- Job: base of a 30 kg indoor robot; carries running gear, battery and bumpers. 150 a year.
- Datum: axle's midpoint, x left, y rear; heights from the floor. Underside at 49 mm.
- Castors: M8 studs at (±152, ±153).
- Wheels: 165 x 45 mm, centred at x = ±170, axle 82.5 high; they must drop out downward.
- M6 rods stand at (±129.5, ±50), (±125, -110), (±210, 0), (±125, 188).
- Battery, 140 x 180 mm, enters centrally from below; its 44 mm wide strap reaches x = ±94.
- M4 threads are needed for brackets, skirt, battery tray and wheel driver, and M3 threads for two circuit boards. Two 3.5 mm screws pass through at (±42, 190) into the dock block.
- Three bumpers need stops facing forward, 27 to 45 mm high: at (0, -205), and at (±110, -202) turned 6.6 degrees. Each may take the motors' full 121 N. Otherwise stay behind y = -198.
- Skirt outside: |x/238|^3.8 + |y/222|^3.8 = 1, less about 7 mm for slope and wall.

The plate needs many threads, large openings and three stops below its own level. One laser-cut sheet with bent lips gives all of these without welding. I choose 4 mm S235: it takes M4 threads directly, and its weight is welcome this low.

The outline follows the skirt, set in 16 mm. Wheel slots of 56 x 167 mm let a whole wheel fall through and still leave 8 mm of steel beside the rod holes. The battery opening is 143 x 190 mm, crossed by one of 192 x 48 for the strap.

Each bumper stop is a lip 40 mm wide, bent down to 26 mm above the floor with a 4 mm inside radius. With 121 N at its lowest contact, 22 mm under the plate, it sees 121 x 22 / (40 x 4²/6) = 25 MPa. Threads are drilled and tapped in a jig after cutting. Powder coat protects the steel.

The part in FreeCAD (millimetres):

```python
"""Chassis plate. Three lips are bent down at its front: a bumper that is hit lands on one of them.
z = 0 is the plate's underside, 49 above the floor."""

import math
import FreeCAD as App
import Part
from FreeCAD import Vector

SIDES = (1, -1)  # left, right
CLEAR = {2: 2.4, 3: 3.4, 4: 4.5, 5: 5.5, 6: 6.6, 8: 9}  # clearance holes
BASE_FULL = 3.8  # fullness of the plan: 2 is an ellipse, 6 nearly a square
BASE_HALF, BASE_DEPTH = 238, 222  # at the seam
SKIRT_FOOT = 21
SEAM_Z = 138
SKIRT_DRAFT = 2.5
NOTCH_TOP = 72  # of the openings for the bumpers and the dock block
SONAR_X = 169
SONAR_Z = 108
REAR_SONAR_X = 85
CHASSIS_Z, CHASSIS_T, CHASSIS_INSET = 49, 4, 16
WHEEL_D = 165
WHEEL_W = 45
WHEEL_X = 170
MOTOR_FACE = 28
AXLE_Z = WHEEL_D / 2
CARRIER_T = 25
POST_X = WHEEL_X - MOTOR_FACE - CARRIER_T / 2
POST_Y = 50
POSTS = [(s * POST_X, t * POST_Y) for s in SIDES for t in SIDES]
PILLARS = [(s * x, y) for s in SIDES for x, y in ((125, -110), (210, 0), (125, 188))]
SKIRT_POSTS = [(s * x, t * y) for t in (-1, 1) for s in SIDES for x, y in ((210, 25), (206, 115))]  # four for each half
CASTOR_X = 152
CASTOR_Y = 153
CASTORS = [(s * CASTOR_X, t * CASTOR_Y) for t in (-1, 1) for s in SIDES]
BATTERY_W = 140
BATTERY_L = 180
STRAP_W = 44
STRAP_REACH = 94
TRAY_SCREWS = [(s * 85, t * 70) for s in SIDES for t in SIDES]
DRIVER_AT = (0, 130)
DRIVER_SCREWS = [(s * 57, t * 24) for s in SIDES for t in SIDES]
DOCK_SCREWS = [(s * 42, 190) for s in SIDES]
FLAP_EDGES = (57, 166)
CHASSIS_EDGE = 22
LIP_Y = 13
LIP_HALF = 20
LIP_LOW = 26
BUMPER_SCREWS = [(s * 24, 32) for s in SIDES]
CORNER_SONAR_BACK = 2  # the corner pairs lie deeper in their holes, so that the skirt pulls straight off
HOLDER_SCREWS = [(s * 9, 35) for s in SIDES]
BASE_NODE_AT = (0, -128)
NODE_SCREWS = [(s * 51, t * 23) for s in SIDES for t in SIDES]
BRAKE_AT = (-106, 124)
BRAKE_SCREWS = [(s * 28, t * 38) for s in SIDES for t in SIDES]


def tan(degrees):
    return math.tan(math.radians(degrees))


def full(value, n):
    return math.copysign(abs(value) ** (2 / n), value)


def spaced(fine, count, inset):
    """Points at even steps along a fine polygon, set in to its left."""
    run = [0]
    for a, b in zip(fine, fine[1:]):
        run.append(run[-1] + (b - a).Length)
    points = []
    i = 0
    for k in range(count + 1):
        s = run[-1] * k / count
        while i < len(fine) - 2 and run[i + 1] <= s:
            i += 1
        way = fine[i + 1] - fine[i]
        way.normalize()
        points.append(fine[i] + way * (s - run[i]) + Vector(-way.y, way.x, 0) * inset)
    return points


def base_plan(inset):
    """The base's outline at its seam, set in."""
    turns = [math.pi * (0.5 + k / 1000) for k in range(2001)]
    fine = [Vector(BASE_HALF * full(math.cos(t), BASE_FULL), BASE_DEPTH * full(math.sin(t), BASE_FULL), 0) for t in turns]
    curve = Part.BSplineCurve()
    curve.interpolate(Points=spaced(fine, 48, inset)[:-1], PeriodicFlag=True, Parameters=[float(k) for k in range(49)])
    curve.setOrigin(25)  # the curve closes at the front, where the flaps' room is cut away
    return Part.Wire([curve.toShape()])


def pos(x, y, z=0):
    return App.Placement(Vector(x, y, z), App.Rotation())


def base_spot(x, z):
    """A place on the skirt's front, at height z above the floor: its origin lies in the plane of the plate's underside, with x along the wall and y inward."""
    y = -BASE_DEPTH * (1 - (abs(x) / BASE_HALF) ** BASE_FULL) ** (1 / BASE_FULL)
    slope = BASE_DEPTH / BASE_HALF * (abs(x) * BASE_DEPTH / (BASE_HALF * -y)) ** (BASE_FULL - 1)
    turn = App.Rotation(Vector(0, 0, 1), math.copysign(math.degrees(math.atan(slope)), x))
    return App.Placement(Vector(x, y, 0), turn) * pos(0, (SEAM_Z - z) * tan(SKIRT_DRAFT))


HALF_TURN = App.Placement(Vector(0, 0, 0), App.Rotation(Vector(0, 0, 1), 180))  # turns places on the skirt's front round to its back
FLAP_MID = (SKIRT_FOOT + NOTCH_TOP) / 2
FLAPS = [base_spot(x, FLAP_MID) for x in (0, sum(FLAP_EDGES) / 2, -sum(FLAP_EDGES) / 2)]
BASE_HOLDERS = [turn * base_spot(x, SONAR_Z) * pos(0, CORNER_SONAR_BACK if abs(x) == SONAR_X else 0)
                for turn, xs in ((App.Placement(), (0, SONAR_X, -SONAR_X)), (HALF_TURN, (-REAR_SONAR_X, REAR_SONAR_X))) for x in xs]


def moved(points, to):
    return [(x + to[0], y + to[1]) for x, y in points]


def in_plan(places, points):
    spots = [at.multVec(Vector(x, y, 0)) for at in places for x, y in points]
    return [(p.x, p.y) for p in spots]


CHASSIS_M4 = [*in_plan(BASE_HOLDERS, HOLDER_SCREWS), *in_plan(FLAPS, BUMPER_SCREWS), *SKIRT_POSTS, *TRAY_SCREWS, *moved(DRIVER_SCREWS, DRIVER_AT)]  # tapped
BOARD_POSTS = moved(NODE_SCREWS, BASE_NODE_AT) + moved(BRAKE_SCREWS, BRAKE_AT)  # tapped M3


def holes(*patterns):
    """Round holes through the plate: each pattern is a diameter and its places."""
    return [Part.makeCylinder(d / 2, CHASSIS_T, Vector(x, y, 0)) for d, points in patterns for x, y in points]


def rounded_box(width, length, radius, x=0):
    """An opening through the plate, centred on (x, 0)."""
    box = Part.makeBox(width, length, CHASSIS_T, Vector(x - width / 2, -length / 2, 0))
    upright = [e for e in box.Edges if e.BoundBox.ZLength > CHASSIS_T / 2]
    return box.makeFillet(radius, upright)


def folded_lip(thickness):
    """A bent sheet, as it lies at a flap; the inside radius is one thickness."""
    def point(y, z):
        return Vector(-LIP_HALF, y, z)

    inner, outer = thickness, 2 * thickness
    y, z = LIP_Y + outer, -inner  # centre of the bend
    end = CHASSIS_EDGE + thickness
    low = LIP_LOW - CHASSIS_Z
    c = math.sqrt(0.5)
    section = Part.Wire([
        Part.LineSegment(point(end, thickness), point(y, thickness)).toShape(),
        Part.Arc(point(y, thickness), point(y - outer * c, z + outer * c), point(LIP_Y, z)).toShape(),
        Part.LineSegment(point(LIP_Y, z), point(LIP_Y, low)).toShape(),
        Part.LineSegment(point(LIP_Y, low), point(LIP_Y + thickness, low)).toShape(),
        Part.LineSegment(point(LIP_Y + thickness, low), point(LIP_Y + thickness, z)).toShape(),
        Part.Arc(point(LIP_Y + thickness, z), point(y - inner * c, z + inner * c), point(y, 0)).toShape(),
        Part.LineSegment(point(y, 0), point(end, 0)).toShape(),
        Part.LineSegment(point(end, 0), point(end, thickness)).toShape(),
    ])
    return Part.Face(section).extrude(Vector(2 * LIP_HALF, 0, 0))


def wheel_slots(half_length=AXLE_Z + 1, inner=WHEEL_X - MOTOR_FACE - 1):
    """A wheel comes off its carrier and drops out through them."""
    outer = WHEEL_X + WHEEL_W / 2 + 4.5
    return [rounded_box(outer - inner, 2 * half_length, 7, s * (inner + outer) / 2) for s in SIDES]


t = CHASSIS_T
plate = Part.Face(base_plan(CHASSIS_INSET)).extrude(Vector(0, 0, t))
room = Part.makeBox(260, 60, t, Vector(-130, CHASSIS_EDGE - 60, 0))
plate = plate.cut([room.transformed(at.toMatrix()) for at in FLAPS])  # room for the bumper flaps
plate = plate.cut(wheel_slots())
plate = plate.cut([
    rounded_box(BATTERY_W + 3, BATTERY_L + 10, 2),  # the battery comes in from below, with its strap
    rounded_box(2 * STRAP_REACH + 4, STRAP_W + 4, 2),
])
plate = plate.cut(holes((CLEAR[8], CASTORS), (CLEAR[6], PILLARS + POSTS), (4.2, DOCK_SCREWS), (4, CHASSIS_M4), (3, BOARD_POSTS)))

lip = folded_lip(t)
plate = plate.fuse([lip.transformed(at.toMatrix()) for at in FLAPS]).removeSplitter()

result = plate
Part.show(result)
```
